This is the face to which colleges bolt their own tools on a small robot's wrist, to ISO 9409-1-31.5-4-M5: a 40 mm h8 spigot, a 20 mm H7 recess, four M5 threads on a 31.5 mm circle at 45°, 135°, 225° and 315°, and a 5 mm H7 pin hole at 0° on the same circle. Behind, it is centred on and driven by a reducer's output disc 42 mm across, which stands 3 mm proud of the fixed housing, with six M3 threads on a 31.5 mm circle at 76°, 104°, 166°, 194°, 256° and 284°, while a fixed sleeve 13 mm in diameter comes through the middle and ends 3.8 mm ahead of the disc's face as the flange turns. It carries 4 kg centred 100 mm ahead and sees frequent tool changes indoors; 1,500 a year.

Both bolt patterns share one 31.5 mm circle, so the job is to fit them into one ring. The M3 screws sit in pairs between the M5 threads, and the fourth gap takes the pin. Counterbores 6 mm wide and 5 mm deep sink the 3 mm heads 2 mm below the tool face and leave 5 mm of metal under them.

The flange is 10 mm thick from the disc to the tool face, which gives the M5 threads two diameters of length; with the rim behind it measures 12 mm. I use stainless 303 because threads and spigot are used at every tool change and must stay unpainted.

At the back a 2 mm deep recess fits over the 42 mm disc and centres the flange; its rim stays 1 mm clear of the fixed housing. The 13.5 mm bore clears the fixed sleeve by 0.25 mm all round. It is 4 mm long, so the sleeve ends 0.2 mm short of the 20 mm recess and leaves that free for the tool. Spigot, recess and bore are turned, then the holes are drilled, tapped and reamed in one set-up.

CAD program (FreeCAD, mm):

```python
"""Tool flange."""

import math
import FreeCAD as App
import Part
from FreeCAD import Vector

UP = Vector(0, 0, 1)
CLEARANCE = {3: 3.4, 4: 4.5, 5: 5.5}
FLANGE_FIXING = (76, 104, 166, 194, 256, 284)
REDUCER_OUT = 42
LINER_BORE = 13
PILOT_DEPTH = 2
FLANGE_THICK, FLANGE_SPIGOT, FLANGE_RECESS, FLANGE_PCD, FLANGE_PIN, FLANGE_COLLAR, FLANGE_STEP = 10, 40, 20, 31.5, 5, 48, 6


def ring(z, pcd, count):
    """The points of a bolt circle: evenly spaced and straddling the axes, or at the listed angles."""
    angles = count if isinstance(count, tuple) else [(k + 0.5) * 360 / count for k in range(count)]
    return [Vector(*polar(pcd / 2, a), z) for a in angles]


def polar(radius, degrees):
    return radius * math.cos(math.radians(degrees)), radius * math.sin(math.radians(degrees))


def half_section(points):
    """The face that is revolved about Z, from (diameter, z) corners."""
    corners = [Vector(d / 2, 0, z) for d, z in points]
    return Part.Face(Part.makePolygon(corners + corners[:1]))


def holes(diameter, depth, count):
    """The cylinders that a bolt circle takes away, down from the tool face."""
    return [Part.makeCylinder(diameter / 2, depth, at, UP) for at in ring(FLANGE_THICK - depth, FLANGE_PCD, count)]


def make_tool_flange():
    """Seats on the reducer's output disc at z = 0; the tool face is at z = 10."""
    out, bore = REDUCER_OUT, LINER_BORE + 0.5
    outside = [(FLANGE_SPIGOT - 1, FLANGE_THICK), (FLANGE_SPIGOT - 0.02, FLANGE_THICK - 0.5), (FLANGE_SPIGOT - 0.02, FLANGE_THICK - FLANGE_STEP),
               (FLANGE_COLLAR, FLANGE_THICK - FLANGE_STEP), (FLANGE_COLLAR, -PILOT_DEPTH)]
    inside = [(FLANGE_RECESS + 1, FLANGE_THICK), (FLANGE_RECESS, FLANGE_THICK - 0.5), (FLANGE_RECESS, FLANGE_THICK - FLANGE_STEP), (bore, FLANGE_THICK - FLANGE_STEP),
              (bore, 0), (out, 0), (out, 0.5 - PILOT_DEPTH), (out + 1, -PILOT_DEPTH)]
    piece = half_section(outside + inside[::-1]).revolve(Vector(0, 0, 0), UP, 360)

    fixing_screws = holes(CLEARANCE[3], FLANGE_THICK, FLANGE_FIXING)
    counterbores = holes(6, 5, FLANGE_FIXING)
    tool_screws = holes(5, FLANGE_THICK, 4)
    tool_pin = holes(FLANGE_PIN, FLANGE_THICK, (0,))
    for cutter in fixing_screws + counterbores + tool_screws + tool_pin:
        piece = piece.cut(cutter)
    return piece


result = make_tool_flange()
Part.show(result)
```
